Under the foot of a floor-mounted robot a round sheet-steel plate closes the cable space. Seal it against dust and washing water that creeps along the floor.

- Recess in the foot: Ø460, 7 mm deep, round an opening of Ø424.
- Plate: Ø458, only 2 mm thick.
- Eight M5 screws on Ø442, at 33°, 75°, 117° and 159° to either side of the rear. Their heads are 2.8 mm high and must stay clear of the floor.
- Standard washers may be added.
- The plate must stay flat between the screws, which are up to 240 mm apart.
- Rating IP54, 0 to 45 °C.
- Yearly need: 200.

The plate is thin and its screws are far apart, so a stiff gasket would bow it and leak midway. Closed-cell foam needs little force. It is 1.5 mm thick and is squeezed to 1 mm.

Screws alone would crush foam and pull the plate into waves. The eight holes are therefore 9.7 mm, and each grips a standard M5 washer, 10 mm across and 1 mm thick. The screws clamp on metal, and the washers set the gap.

Plate, gap and screw head take 2 + 1 + 2.8 mm of the 7 mm recess, which leaves 1.2 mm above the floor.

The ring is Ø458 outside, like the plate, and Ø424 inside, like the opening. Its 17 mm width leaves at least 3 mm of foam beside each washer. It is die cut in one piece.

The model, in build123d:

```python
"""Floor gasket."""

import math
from build123d import *

def polar(radius, angle, centre=(0, 0)):
    return centre[0] + radius * math.cos(math.radians(angle)), centre[1] + radius * math.sin(math.radians(angle))


def point(axis, height, spot=(0, 0)):
    u, v = spot
    return {"x": (height, u, v), "y": (u, height, v), "z": (u, v, height)}[axis]


def across(axis, height):
    return {"x": Plane.YZ.offset(height), "y": Plane.XZ.offset(-height), "z": Plane.XY.offset(height)}[axis]


def outline(*corners):
    """A polygon; a third number rounds that corner."""
    area = sum(a[0] * b[1] - a[1] * b[0] for a, b in zip(corners, corners[1:] + corners[:1]))
    with BuildSketch() as sketch:
        Polygon(*[c[:2] for c in corners[:: 1 if area > 0 else -1]], align=None)
        for u, v, radius in [c for c in corners if len(c) > 2 and c[2]]:
            fillet(sketch.vertices().sort_by_distance((u, v, 0))[0], radius)
    return sketch.sketch


def discs(diameter, *spots):
    with BuildSketch() as sketch:
        with Locations(*(spots or [(0, 0)])):
            Circle(diameter / 2)
    return sketch.sketch


def prism(sketch, axis, start, end, mode=Mode.ADD):
    return extrude(across(axis, start) * sketch, abs(end - start), dir=point(axis, 1 if end > start else -1), mode=mode)


def turned(profile, axis="z", centre=(0, 0), mode=Mode.ADD):
    """Revolves a profile of (radius, height) corners; its seam lies at the back, or underneath."""
    out, way = Vector((0, 1, 0) if axis == "z" else (0, 0, -1)), Vector(point(axis, 1))
    origin = point(axis, 0, centre)
    return revolve(Plane(origin, x_dir=out, z_dir=out.cross(way)) * outline(*profile), Axis(origin, way), mode=mode)


PITCH = {3: 0.5, 4: 0.7, 5: 0.8, 6: 1, 8: 1.25, 10: 1.5, 12: 1.75, 14: 2, 16: 2, 20: 2.5}
TAP_DRILL = {3: 2.5, 4: 3.3, 5: 4.2, 6: 5, 8: 6.8, 10: 8.5, 12: 10.2, 14: 12, 16: 14, 20: 17.5}


def drill_depth(holes):
    """How deep the drill goes, at its full diameter, before a blind hole is tapped or reamed."""
    return holes.depth + (2.5 * PITCH[holes.size] if holes.kind == "tap" else 0.6)


def drill_size(holes):
    return TAP_DRILL[holes.size] if holes.kind.startswith("tap") else holes.size - 0.15 * holes.kind.startswith("ream")


def drilled(*groups):
    tools = []
    for holes in groups:
        r, deep = holes.size / 2, holes.depth
        if holes.kind in ("tap", "ream"):
            core, end = drill_size(holes) / 2, drill_depth(holes)
            wall = [(r, 0.6), (r, -deep), (core, -deep), (core, -end), (0, -end - 0.6 * core)]
        elif holes.kind == "blind":
            wall = [(r, 0.6), (r, -deep), (0, -deep - 0.6 * r)]
        elif holes.kind == "countersink":
            wall = [(r + 1.5, 1.5), (0, -r)]
        else:
            wall = [(r, 3 if holes.kind == "counterbore" else 0.6), (r, -deep), (0, -deep)]
        tool = turned([(0, wall[0][1]), *wall], mode=Mode.PRIVATE)
        tools += [place * tool for place in holes.places]
    if tools:
        add(tools, mode=Mode.SUBTRACT)


FLOOR_D, FLOOR_SCREWS = 460, [polar(221, side * (33 + 42 * k)) for side in (1, -1) for k in range(4)]


def plate(shape, thickness, *cutouts, holes=()):
    with BuildPart() as piece:
        prism(shape, "z", 0, thickness)
        for cutout in cutouts:
            prism(cutout, "z", 0, thickness, Mode.SUBTRACT)
        drilled(*holes)
    return piece.part


FOAM_CUT = 1.5
WASHER_HOLE = 9.7
FLOOR_PLATE_D = FLOOR_D - 2

result = plate(discs(FLOOR_PLATE_D), FOAM_CUT, discs(WASHER_HOLE, *FLOOR_SCREWS), discs(424))
```
